First pinion of a micro servo, fixed to the motor's shaft. Heights are from the case's underside.

1. Shaft: plain steel, 1.000 mm in diameter, up to 0.006 under size. It rises through the gear deck at 17.2 and ends at 18.7. It has no flat or thread, and a 0.1 mm chamfer at its end.
2. Drives a 28-tooth wheel at 4:1: module 0.3, 25° pressure angle, shift −1.29, face from 17.35 to 18.05, axis 4.95 mm away.
3. Carries 5.8 mN·m in a stall, reversing often, and turns at up to 27,000 rpm.
4. Must not slip, and nothing may stand above the shaft's end.
5. Fitted from above after the motor is in place; the shaft's other end can be backed.
6. 3,000 a year, with a module 0.3 hob as the finest.

With a plain shaft and no height for a screw, the pinion has to hold by a press fit. Seven teeth with a shift of +0.45 have a root circle of 1.62 mm, which leaves only 0.32 mm round the bore. A hardened rim that thin could crack when pressed on. I use tough 42CrMo4, left unhardened, so that the bore can give.

The bore is 0.985 mm, at most 0.005 over. On the smallest shaft 0.004 mm of interference remains: about 260 MPa of pressure, and at a friction of 0.12 some 55 mN·m of grip between the chamfers, over nine times the stall torque.

The wheel needs only 0.7 mm of face, but I make the pinion 1.4 mm long for the grip. It ends flush with the shaft and stays 0.1 mm off the deck. A 0.15 mm chamfer at one end of the bore leads it onto the shaft. It is turned, bored to size and hobbed.

The part in FreeCAD (millimetres):

```python
"""Motor pinion. It goes onto the motor's shaft with its lead-in first, until the two are flush.
z = 0 is the flush end, at 18.7 in the servo, and z runs down toward the deck."""

import math
import FreeCAD as App
import Part
from FreeCAD import Vector

FINE_LEAD_IN = 0.15  # chamfer at the seat; a fine one where the wall or the seat is too small for more
MOTOR_SHAFT_D = 1
MOTOR_PRESS = 0.015

MODULE, PRESSURE_ANGLE = 0.3, 25
teeth = 7
shift = 0.45
tip_d = 2.87  # outside diameter
low, high = 17.3, 18.7  # levels of its two faces
backlash = 0.01  # comes off each tooth's thickness
root_d = MODULE * (teeth - 2.5 + 2 * shift)
width = high - low


def polar(radius, angle):
    return Vector(radius * math.cos(angle), radius * math.sin(angle), 0)


def half_tooth(radius):
    """Half the angle that a hobbed tooth takes up at this radius: the fillet that the hob's corner leaves, and the involute above it."""
    involute = lambda a: math.tan(a) - a
    alpha, pitch, root = math.radians(PRESSURE_ANGLE), MODULE * teeth / 2, root_d / 2
    roll = math.sqrt(max(radius ** 2 - root ** 2, 0))
    if roll * math.tan(alpha) < pitch - root:
        corner = MODULE * (math.pi / 4 - 1.25 * math.tan(alpha)) + backlash / 2
        return math.pi / teeth + (roll - corner) / pitch - math.atan(roll / root)
    thickness = MODULE * (math.pi / 2 + 2 * shift * math.tan(alpha)) - backlash
    return thickness / (2 * pitch) + involute(alpha) - involute(math.acos(pitch * math.cos(alpha) / radius))


def gear_outline():
    """Hobbed teeth, the first on +x."""
    root, tip = root_d / 2, tip_d / 2
    radii = [root + (tip - root) * (k / 8) ** 2 for k in range(9)]
    step = 2 * math.pi / teeth
    edges = []
    for k in range(teeth):
        rise, fall = [[polar(r, k * step + side * half_tooth(r)) for r in radii] for side in (-1, 1)]
        rising, falling = Part.BSplineCurve(), Part.BSplineCurve()
        rising.interpolate(rise)
        falling.interpolate(fall[::-1])
        next_rise = polar(root, (k + 1) * step - half_tooth(root))
        edges += [
            rising.toShape(),
            Part.Arc(rise[-1], polar(tip, k * step), fall[-1]).toShape(),
            falling.toShape(),
            Part.Arc(fall[0], polar(root, (k + 0.5) * step), next_rise).toShape(),
        ]
    return Part.Face(Part.Wire(edges))


bore = MOTOR_SHAFT_D - MOTOR_PRESS

part = gear_outline().extrude(Vector(0, 0, width))
part = part.cut(Part.makeCylinder(bore / 2, width + 2, Vector(0, 0, -1)))
lead_in = Part.makeCone(bore / 2 - FINE_LEAD_IN, bore / 2 + FINE_LEAD_IN, 2 * FINE_LEAD_IN, Vector(0, 0, width - 2 * FINE_LEAD_IN))
part = part.cut(lead_in)

result = part
Part.show(result)
```
